Please design the piece that closes the body of a 3/4 inch ball valve and takes one of the two pipes. Take the joint face as Z 0, with the pipe at +Z.

The body has a female M34 × 1 thread, 9 mm deep, in a flat-faced collar 41 mm across. Behind it is a 33 mm chamber. A 31 mm ball sits with its centre at Z -17.5. Its soft seat, 25.7 mm outside, 19 mm inside and 4 mm thick, needs its back at Z -3.5 within 0.02 mm, and 0.15 mm of free room round the rim. The seat is laid loose on the ball before this piece goes on. The ball presses it with 1.4 kN.

The pipe fitting is male G 3/4 with 14 mm of thread. Fitters' spanners open to 35 mm. Stay within 20 mm beyond the joint. Pressure is 40 bar, 60 on test, and the rooms are damp. We need 200,000 a year.

At this volume a hot forging in CW617N brass pays. It is pressed hollow along its axis, its flats are milled parallel, and it is turned from both ends and nickel plated.

The spigot is 7.5 mm long in a 9 mm thread, so the flange always lands first and fixes the seat's position. A relief of 32.4 mm behind the thread lets it run home. On test the pressure pushes with 6 MPa × π/4 × 34² = 5.4 kN; about 5 mm of full thread carries that. The parallel thread and the bare flange don't seal by themselves, and the cap has no groove for a ring. The M34 × 1 thread is therefore screwed in with anaerobic sealant, which also keeps the cap from turning when a pipe is unscrewed. The sealant goes on the thread only, so that the flange still lands metal on metal.

The pocket is 26 mm across, which gives the seat its room. A 45° cone at its mouth gathers the loose seat as the cap is screwed down. Behind the seat is a brass shelf, 1 mm thick at the 19 mm bore and 2 mm at the port's wall. In shear it sees 1.4 kN / (π × 24.5 × 2) = 9 MPa.

The port has 15 mm of thread. A 31 mm hexagon leaves 2.3 mm of wall over it. The flange matches the collar's 41 mm and slopes up to the hexagon. The cap stands 16.5 mm beyond the joint.

The part in CadQuery (millimetres):

```python
"""End cap."""

from math import cos, radians, tan
import cadquery as cq

EDGE = 0.4  # chamfer of machined edges
BLEND, ROUND = 1, 0.8  # radii of forged edges
DRAFT = 3
STOCK = 1
PIPE_D = 26.441
PIPE_CORE = 24.5
PIPE_THREAD, PORT_X, PORT_CONE = 15, 16, 20
HEX_AF, FACE_D, HEX_BEVEL = 31, 30.5, 20
COLLAR_D = 41
JOINT_X = -17.5
JOINT_D = 34  # M34 x 1, screwed in with anaerobic sealant, which seals and locks it
CHAMBER_D, CHAMBER_X, POCKET_D, POCKET_X = 33, 7.5, 26, 14
CAP_L = 16.5
FLANGE_T = 1.7
FLANGE_SLOPE = 8
SPIGOT_L, RELIEF_D, RELIEF_W = 7.5, 32.4, 1.5
BORE = 19


def rise(run, angle):
    return run * tan(radians(angle))


CONE_X = CHAMBER_X + (CHAMBER_D - POCKET_D) / 2


def pipe_end(floor, end):
    """Half section (along, radius) of a G 3/4 port: from the passage, over the end face, to the hexagon's bevel."""
    run_out, core, r = end - PIPE_THREAD, PIPE_CORE / 2, PIPE_D / 2
    return [(floor - rise(core - BORE / 2, PORT_CONE), BORE / 2), (floor, core), (run_out, core), (run_out, r), (end - EDGE, r),
            (end, r + EDGE), (end, FACE_D / 2), (end - rise(COLLAR_D - FACE_D / 2, HEX_BEVEL), COLLAR_D)]


def cap_outside():
    """Hexagon, flange and spigot; z = 0 is the joint face."""
    flange, spigot, top, bottom = COLLAR_D / 2, JOINT_D / 2 + STOCK, CAP_L + STOCK, -SPIGOT_L - STOCK
    hexagon = cq.Workplane("XY").polygon(6, HEX_AF / cos(radians(30))).extrude(top).edges("|Z").fillet(BLEND)
    section = (
        cq.Sketch()
        .polygon([(0, bottom), (spigot, bottom), (spigot + rise(SPIGOT_L, DRAFT), -STOCK), (flange, -STOCK), (flange, FLANGE_T),
                  (0, FLANGE_T + rise(flange, FLANGE_SLOPE)), (0, bottom)])
        .vertices("not <X")
        .fillet(ROUND)
    )
    collar = cq.Workplane("XZ").placeSketch(section).revolve(360, (0, 0, 0), (0, 1, 0))
    # the foot of the hexagon on the sloping flange
    foot = cq.selectors.BoxSelector((-flange, -flange, FLANGE_T + 0.3), (flange, flange, FLANGE_T + 1.3))
    return hexagon.union(collar).edges(foot).fillet(BLEND)


r, relief, pocket, floor, cone = JOINT_D / 2, RELIEF_D / 2, POCKET_D / 2, JOINT_X + POCKET_X, JOINT_X + CONE_X
# joint face and port
turned = (
    cq.Workplane("ZX")
    .polyline([(0, COLLAR_D), (0, relief), (-RELIEF_W, relief), (-RELIEF_W, r), (r - relief - SPIGOT_L, r), (-SPIGOT_L, relief),
               (-SPIGOT_L, pocket + cone + SPIGOT_L), (cone, pocket), (floor, pocket), (floor, BORE / 2),
               *pipe_end(JOINT_X + PORT_X, CAP_L)])
    .close()
    .revolve(360, (0, 0, 0), (1, 0, 0))
)
cap = cap_outside().intersect(turned)

result = cap
```
